- Carries the type data of a geared servo motor.
- Place: the top of a painted, die-cast gear case. The flat there is 68 mm across the shaft and 30.5 mm along it, and slopes by 1 degree.
- The case reaches about 70 °C, is wiped down, and may meet grease.
- It must stay on for the unit's life and not catch a cloth.
- Needed: 20,000 a year.

A printed film label does this job without holes in a sealed gear case. PET film stands 70 °C and grease, and is die-cut from the roll with its adhesive already on.

The label is 38 x 18 mm. On a flat of 68 x 30.5 mm that leaves room on every side, so it can be placed by hand without reaching the rounded edges, where film would lift. It is 0.2 mm thick: stiff enough to lay down without creases, and too thin to catch a cloth. The corners are rounded to 0.6 mm because a sharp corner is the first to peel. The slope of the case does not matter, since the surface is still flat.

The part in FreeCAD (millimetres):

```python
"""Nameplate."""

import FreeCAD as App
import Part
from FreeCAD import Vector

NAMEPLATE = (38, 18)
LABEL_T = 0.2


def rectangle(width, height, radius, x=0, y=0):
    box = Part.makeBox(width, height, LABEL_T, Vector(x - width / 2, y - height / 2, 0))
    corners = [e for e in box.Edges if abs(e.BoundBox.ZLength - LABEL_T) < 1e-4]
    return box.makeFillet(radius, corners)


size = NAMEPLATE

label = rectangle(*size, 0.6)

result = label
Part.show(result)
```
